Design the member that joins elbow and wrist in a bomb disposal robot's arm. One per robot, 100 a year.

Each end slips over a 61.7 mm square spigot, 40 long, and the shoulders behind the spigots are 147 apart. Measured from the elbow shoulder, M10 threads in the top and underside of the spigots lie at 20 and 127 mm, 16 either side of the middle. Clamp plates of 30 × 60 mm go under the bolt heads.

On the left face sits a firing box, held by M4 screws at 57 and 93 mm on the centre line, with a 22 mm cable bush at 75. An arming unit lies inside against the right face; its M3 threads are at 54 and 94, 19 above the centre. A 5 mm cable leaves through the right face at 75.

If the elbow drive stalls, the member bends with 450 N·m. It works in rain.

Two square spigots and flat clamp plates call for a square tube. I take 70 × 70 mm with 4 mm walls: the 62 mm inside leaves 0.15 a side over the spigots, and the bolts pull the walls down onto them. It must be drawn tube, and each length is tried on a 61.8 mm square gauge before it is sawn: extruded tube can stray by more than this play.

The weakest section is at the clamp bolts, where each flange loses two 11 mm holes. About 16,000 mm³ of section modulus remains, so 450 N·m gives 28 MPa. That is far below what 6061-T6 bears, and the tube weighs about 0.4 kg.

The section is constant, so the tube is sawn to 147 mm and drilled in a jig. The 4 mm wall takes M4 threads for the firing box. The arming unit is threaded itself and gets clearance holes. Both cable holes lie on the side walls' centre line, where bending stress is lowest; the right one is 9 mm, for a grommet. Anodising protects it in the wet. It doesn't keep the arming unit dry: rain can creep in through the play round the spigots. So once the bolts are tight, the seams at both ends and round the firing box, clamp plates and bolt heads get sealant, and the M3 screws are set in it.

The part in OpenSCAD (millimetres):

```openscad
// Forearm tube. X runs from the elbow's axis toward the wrist, so the elbow shoulder lies at x = 88; Y is up and Z points right.

$fn = 96;
eps = 0.01;

FOREARM = 350;
TUBE = 70;
TUBE_WALL = 4;
LUG = 88;
SPIGOT = 40;
CLAMP_BOLTS = [-16, 16];
WRIST_BLOCK = FOREARM - 115;
FIRING_BOX_X = [128, 198];
CLEAR_M3 = 3.4;
CLEAR_M10 = 11;

CLAMP_X = LUG + SPIGOT / 2;

FIRING_WAY_D = 22;
SAFETY_AT = [162, 19];  // the arming unit, inside the forearm
SAFETY_SCREWS = [-20, 20];
FIRING_BOX_FEET = [FIRING_BOX_X[0] + 17, FIRING_BOX_X[1] - 17];
FIRING_BOX_WAY = [163, 0];

// Rectangular tube.
module tube(size, length, wall) {
    rotate([90, 0, 90])
        linear_extrude(length)
            difference() {
                offset(r = wall) square(size - 2 * wall, center = true);
                square(size - 2 * wall, center = true);
            }
}

// A hole through one wall, centred on the wall's middle.
module wall_hole(d) {
    cylinder(d = d, h = TUBE_WALL + 2 * eps, center = true);
}

// A hole through the wall on the +Z (side = 1) or -Z (side = -1) face.
module z_hole(d, at, side) {
    translate([at[0], at[1], side * (TUBE - TUBE_WALL) / 2])
        wall_hole(d);
}

module link_tube(end, clamps) {
    difference() {
        translate([LUG, 0, 0]) tube(TUBE, end - LUG, TUBE_WALL);
        for (side = [-1, 1], x = clamps, z = CLAMP_BOLTS)
            translate([x, side * (TUBE - TUBE_WALL) / 2, z])
                rotate([90, 0, 0])
                    wall_hole(CLEAR_M10);
    }
}

difference() {
    link_tube(WRIST_BLOCK, [CLAMP_X, WRIST_BLOCK - SPIGOT / 2]);
    for (x = FIRING_BOX_FEET)
        z_hole(4, [x, 0], -1);
    z_hole(FIRING_WAY_D, FIRING_BOX_WAY, -1);
    z_hole(9, FIRING_BOX_WAY, 1);
    for (x = SAFETY_SCREWS)
        z_hole(CLEAR_M3, SAFETY_AT + [x, 0], 1);
}
```
